Two 6804 bearings (20 x 32 x 7 mm) carry the turning spindle of a camera head. Their outer rings sit against both sides of a land in the housing, 3.0 mm wide with a 28 mm bore. A slipping clutch behind them presses the inner rings forward along the spindle, of 19.99 mm diameter, with 210 N. Design the part that carries this force from one inner ring to the other, so that the balls don't feel it. The inner rings measure 23.8 mm outside. The room is closed and dry; 300 a year.

Without a solid path between the inner rings, the 210 N would cross the balls to the housing's land and back, as a steady preload that costs turning torque. A ring of 303 stainless closes that path. It is turned and parted off 0.2 mm too long. The parting blade leaves a rough face with a burr at the bore, so that face is then turned to length in soft jaws.

Its length is what counts: 3.0 mm, the same as the land between the outer rings. A shorter ring would let the clutch squeeze the bearings, so its end faces must be parallel and the length held closely.

The bore is 20.1 mm, to slip over the spindle. The outside is 23.5 mm, just inside the rings' 23.8, so it touches neither seals nor housing. Its outer edges are broken by 0.3 mm, and the inner rings have corners of 0.3 mm at their own bore, so the faces touch from 20.6 to 22.9 mm diameter. That leaves 79 mm², and 210 N press on it with only 2.7 MPa.

The part in FreeCAD (millimetres):

```python
"""Roll spacer."""

import FreeCAD as App
import Part
from FreeCAD import Vector

BEARINGS = {"6001": (12, 28, 8), "6002": (15, 32, 9), "6004": (20, 42, 12), "6800": (10, 19, 5), "6802": (15, 24, 5), "6804": (20, 32, 7), "688": (8, 16, 5)}  # all sealed, 2RS
SPACER_EDGE = 0.3
ROLL_BEARINGS = (-5.5, -15.5)  # front faces

length = ROLL_BEARINGS[0] - BEARINGS["6804"][2] - ROLL_BEARINGS[1]
bore = 20.1
d = 23.5

p = Part.makeCylinder(d / 2, length)
p = p.makeChamfer(SPACER_EDGE, [e for e in p.Edges if isinstance(e.Curve, Part.Circle)])
p = p.cut(Part.makeCylinder(bore / 2, length + 2, Vector(0, 0, -1)))

result = p
Part.show(result)
```
